- Central watertight box of a magnetic wall-climbing washing robot. 40 a year; salt spray.
- Datum: x from the middle, y rearward, z from the wall.
- Four pivot axles at x ±88, y ±233, z 73: spigot 27, M6 screws on a 45 circle, the first 55° above the line toward mid-hull.
- Stop pins, 16, press fit, 45 above each pivot, turned 9.5° toward mid-hull; front pivots have a second at 39.5°.
- Lid, 6 thick, at z 138: M4 at x ±83.5, y −247 to 289 every 67; (0, −267.5); (±34, 303.5).
- Lifting eye M16 x 36 through the lid at (0, 288): 8.5 kN up, 7.2 kN rearward.
- Electrics at z 56, x ±48: M4 at y ±192, ±154, 116, 84, −16; M3 at y −36, −126. Earth screw M4 at (0, 230).
- Converter cools into the floor; its base is at z 47.7.
- Obstacles reach z 40. In corners, the floor lies behind the tail on a line from (y 299, z 40) to (y 321, z 109).

The box needs true seats for four axles, a sealed top and strong points for lifting. At 40 a year I mill it from solid 6061-T6; a casting would need a pattern and the same machining.

- The side walls are 4.5 mm and the floor 3 mm. Round the pivots the wall grows to 14 mm, which gives the axle spigots their length and the stop pins 12 mm of seat.
- Inside corners are 10.5 mm, so that a 20 mm cutter reaches the floor 91 mm down.
- The eye screws into a 40 mm column. With 30 mm of thread, 8.5 kN puts 8,500 / (π x 16 x 30 / 2) = 11 MPa on it in shear.
- Two ribs, 10 mm wide, lift the electrics to z 56; the converter reaches down between them to a thermal pad.
- The underside lies at z 44, and the tail slopes from y 289 to 308.
- A recess 1.5 mm deep takes a 2 mm gasket, so that the lid closes metal to metal.
- The holes for the lid screws have 11 mm of thread, and their tap drill goes 13.1 mm down from the recess. At (±83.5, 222) it would break 1.7 mm into the seats of the rear stop pins, so these two holes have 6 mm of thread and 8.1 mm of drill, which ends 3.3 mm above the seats. They take M4 x 12 screws, which still hold by 12 − 6 − 1.5 = 4.5 mm; the other 19 are M4 x 16.

The model, in FreeCAD:

```python
"""Hull."""

import math

import FreeCAD as App
import Part
from FreeCAD import Vector

PITCH = {3: 0.5, 4: 0.7, 5: 0.8, 6: 1.0, 8: 1.25, 10: 1.5, 12: 1.75, 16: 2.0}
CLEAR = {3: 3.4, 4: 4.5, 5: 5.5, 6: 6.6, 8: 9.0, 10: 11.0, 16: 16.5}
LEAD_IN = 0.5
PRESS = 0.03
GASKET_GAP = 1.5
GASKET_RIM = 1
AXLE_Z, PIVOT_Y, MODULE_X = 73, 233, 108
PIVOT_RISE = 75
PIVOT_FALLS = (26, 26, 56, 56)
STOP_R = 45
STOP_D = 16
STOP_SEAT = 12
PIVOT_SWING = (PIVOT_RISE + max(PIVOT_FALLS)) / 2
AXLE_SPIGOT_D = 27
AXLE_PCD = 45
AXLE_TURN = 10
HULL_W, HULL_FRONT, HULL_REAR, HULL_BOTTOM, LID_TOP, LID_T = 176, -274, 308, 44, 144, 6
HULL_WALL, HULL_SOLE, HULL_PAD, HULL_CORNER_R, PAD_REACHES = 4.5, 3, 14, 10.5, (29, 40)
TAIL_Y, TAIL_Z = 289, 109  # the tail is cut back from here to here, and clears the floor by 10 in a corner
HULL_L, HULL_MID, HULL_TOP, HULL_FLOOR = HULL_REAR - HULL_FRONT, (HULL_REAR + HULL_FRONT) / 2, LID_TOP - LID_T, HULL_BOTTOM + HULL_SOLE
LID_EDGE, HULL_LIP = 4.5, 2  # the front wall rises past the lid
LID_SCREWS = [(s * (HULL_W / 2 - LID_EDGE), -247 + 67 * k) for s in (1, -1) for k in range(9)] + [(0, HULL_FRONT + HULL_LIP + LID_EDGE)] + [(s * 34, HULL_REAR - LID_EDGE) for s in (1, -1)]
SHORT_SCREW_Y = 222  # the two lid screws here stand over the rear stop pins, and are M4 x 12
RIB_X = 48
RIB_W = 10
RIB_TOP = 56
RIB_YS = (-198, 198)
EARTH_Y = 230
DRIVER_YS = (-192, -154, 154, 192)
SLIDE_DRIVER_Y = 116
CONVERTER_Y = 34
CONVERTER_L = 116
BOARD_Y = -81
BOARD_HOLES_Y = 90
ANCHOR_Y = 288
ANCHOR_M = 16
ANCHOR_L = 36
ANCHOR_LAND_D = 30
ANCHOR_COLUMN_D = 40
ENDS = [(1, -1), (-1, -1), (1, 1), (-1, 1)]
SIDES = (1, -1)


def pos(x, y, z=0):
    return App.Placement(Vector(x, y, z), App.Rotation())


def turn(angle):
    return App.Placement(Vector(0, 0, 0), App.Rotation(Vector(0, 0, 1), angle))


MODULES = [App.Placement(Vector(sx * MODULE_X, sy * PIVOT_Y, AXLE_Z),
                         App.Rotation(Vector(0, -sy, 0), Vector(0, 0, -sx * sy), Vector(sx, 0, 0), "ZXY")) for sx, sy in ENDS]
UPS = [-sx * sy for sx, sy in ENDS]  # the way of a module's Y that points away from the wall
AXLES = [module * turn(way * AXLE_TURN) for module, way in zip(MODULES, UPS)]
HULL_SIDE = HULL_W / 2 - MODULE_X
FLIP = App.Placement(Vector(0, 0, 0), App.Rotation(Vector(1, 0, 0), 180))


def circle_of(count, diameter, z=0, start=0):
    return [turn(start + 360 * k / count) * pos(diameter / 2, 0, z) for k in range(count)]


def grid_of(x, y):
    return [(s * x / 2, t * y / 2) for s in (1, -1) for t in (1, -1)]


def bore(d, depth):
    return Part.makeCylinder(d / 2, depth, Vector(0, 0, -depth))


def seating(d, depth):
    """A bore that takes a bearing, a spigot or a rod, with its lead-in."""
    return bore(d, depth).fuse(Part.makeCone(d / 2, d / 2 + LEAD_IN, LEAD_IN, Vector(0, 0, -LEAD_IN)))


def tapped(m, depth):
    """A blind thread, drilled three pitches deeper."""
    pitch = PITCH[m]
    return bore(m, depth).fuse(bore(round(m - pitch + 0.001, 1), depth + 3 * pitch))


def placed(tool, places):
    return [tool.transformed(place.toMatrix()) for place in places]


def rectangle(x0, x1, y0, y1):
    return Part.makePlane(x1 - x0, y1 - y0, Vector(x0, y0, 0))


def disc(x, y, r):
    """A round face whose seam points away from the middle of the hull."""
    face = Part.Face(Part.Wire(Part.makeCircle(r)))
    face.Placement = pos(x, y) * turn(math.degrees(math.atan2(y - HULL_MID, x)))
    return face


def slot(x, y0, y1, r):
    """A slot along Y, with its end centres at y0 and y1."""
    a, b, c, d = Vector(x - r, y0, 0), Vector(x + r, y0, 0), Vector(x + r, y1, 0), Vector(x - r, y1, 0)
    return Part.Face(Part.Wire([
        Part.Arc(a, Vector(x, y0 - r, 0), b).toShape(),
        Part.LineSegment(b, c).toShape(),
        Part.Arc(c, Vector(x, y1 + r, 0), d).toShape(),
        Part.LineSegment(d, a).toShape(),
    ]))


def milled(face, radius):
    """A pocket's outline with its inside corners rounded for the cutter."""
    return face.makeOffset2D(-radius).makeOffset2D(radius)


AXLE_START = HULL_SIDE - HULL_PAD
STOP_PINS = [MODULES[k] * turn(-UPS[k] * angle) * pos(0, UPS[k] * STOP_R, HULL_SIDE)
             for k, angle in [(k, PIVOT_RISE - PIVOT_SWING) for k in range(4)] + [(k, PIVOT_SWING - PIVOT_FALLS[k]) for k in range(2)]]
AXLE_SCREWS = [axle * hole * FLIP for axle in AXLES for hole in circle_of(4, AXLE_PCD, AXLE_START, 45)]
UNIT_SCREWS = [(s * RIB_X, y) for y in (*DRIVER_YS, SLIDE_DRIVER_Y) for s in SIDES]
CONVERTER_SCREWS = [(x, CONVERTER_Y + y) for x, y in grid_of(2 * RIB_X, CONVERTER_L - 16)]
BOARD_SCREWS = [(x, BOARD_Y + y) for x, y in grid_of(2 * RIB_X, BOARD_HOLES_Y)]


def hull_room(rear):
    """The room at a height where the hull ends at the given place. A front pad reaches further back, for its second stop pin."""
    front, (short, long) = HULL_FRONT + HULL_LIP, PAD_REACHES
    half = HULL_W / 2 - HULL_WALL
    room = rectangle(-half, half, front + HULL_WALL, rear - HULL_WALL)
    solids = [disc(x, y, LID_EDGE) for x, y in LID_SCREWS if y <= rear - HULL_WALL]
    solids.append(disc(0, ANCHOR_Y, ANCHOR_COLUMN_D / 2))
    for y0, y1 in ((-PIVOT_Y - short, long - PIVOT_Y), (PIVOT_Y - short, PIVOT_Y + short)):
        for s in SIDES:
            x = s * HULL_W / 2
            solids.append(rectangle(x - HULL_PAD + 3, x + HULL_PAD - 3, y0 + 3, y1 - 3).makeOffset2D(3))
    return milled(room.cut(solids).Faces[0], HULL_CORNER_R)


def hull_seat():
    """The gasket's recess. It passes round the land on which the anchor eye clamps the lid."""
    half, middle = HULL_W / 2 - GASKET_RIM, HULL_MID + HULL_LIP / 2
    reach = (HULL_L - HULL_LIP) / 2 - GASKET_RIM
    seat = rectangle(-half, half, middle - reach, middle + reach)
    land = slot(0, ANCHOR_Y, 2 * HULL_REAR - ANCHOR_Y, ANCHOR_LAND_D / 2)
    return milled(seat.cut(land).Faces[0], HULL_CORNER_R)


outline = [(HULL_FRONT, HULL_BOTTOM), (TAIL_Y, HULL_BOTTOM), (HULL_REAR, TAIL_Z), (HULL_REAR, HULL_TOP), (HULL_FRONT, HULL_TOP)]
profile = Part.makePolygon([Vector(-HULL_W / 2, y, z) for y, z in outline + outline[:1]])
part = Part.Face(profile).extrude(Vector(HULL_W, 0, 0))
lip = Part.makeBox(HULL_W, HULL_LIP, LID_TOP - HULL_TOP, Vector(-HULL_W / 2, HULL_FRONT, HULL_TOP))
part = part.fuse(lip).removeSplitter()

for floor, rear in ((HULL_FLOOR, TAIL_Y), (TAIL_Z, HULL_REAR)):
    room = hull_room(rear).translated(Vector(0, 0, floor))
    part = part.cut(room.extrude(Vector(0, 0, HULL_TOP))).removeSplitter()

seat = hull_seat().translated(Vector(0, 0, HULL_TOP - GASKET_GAP))
part = part.cut(seat.extrude(Vector(0, 0, GASKET_GAP))).removeSplitter()

# two ribs carry the electrics, and a boss the earth screw
raised = [slot(s * RIB_X, RIB_YS[0] + RIB_W / 2, RIB_YS[1] - RIB_W / 2, RIB_W / 2) for s in SIDES] + [disc(0, EARTH_Y, 6)]
part = part.fuse([face.translated(Vector(0, 0, HULL_FLOOR)).extrude(Vector(0, 0, RIB_TOP - HULL_FLOOR)) for face in raised]).removeSplitter()

lid_z = HULL_TOP - GASKET_GAP
holes = placed(tapped(4, 11), [pos(x, y, lid_z) for x, y in LID_SCREWS if y != SHORT_SCREW_Y])
holes += placed(tapped(4, 6), [pos(x, y, lid_z) for x, y in LID_SCREWS if y == SHORT_SCREW_Y])  # end above the stop pins' seats
holes += placed(tapped(ANCHOR_M, ANCHOR_L - LID_T + 3), [pos(0, ANCHOR_Y, HULL_TOP)])
holes += placed(tapped(4, 7.5), [pos(x, y, RIB_TOP) for x, y in UNIT_SCREWS + [(0, EARTH_Y)] + CONVERTER_SCREWS])
holes += placed(tapped(3, 7), [pos(x, y, RIB_TOP) for x, y in BOARD_SCREWS])
part = part.cut(holes)

holes = placed(seating(AXLE_SPIGOT_D, HULL_PAD), [module * pos(0, 0, HULL_SIDE) for module in MODULES])
holes += placed(bore(CLEAR[6], HULL_PAD), AXLE_SCREWS)
holes += placed(seating(STOP_D - PRESS, STOP_SEAT), STOP_PINS)
part = part.cut(holes)

result = part.removeSplitter()
Part.show(result)
```
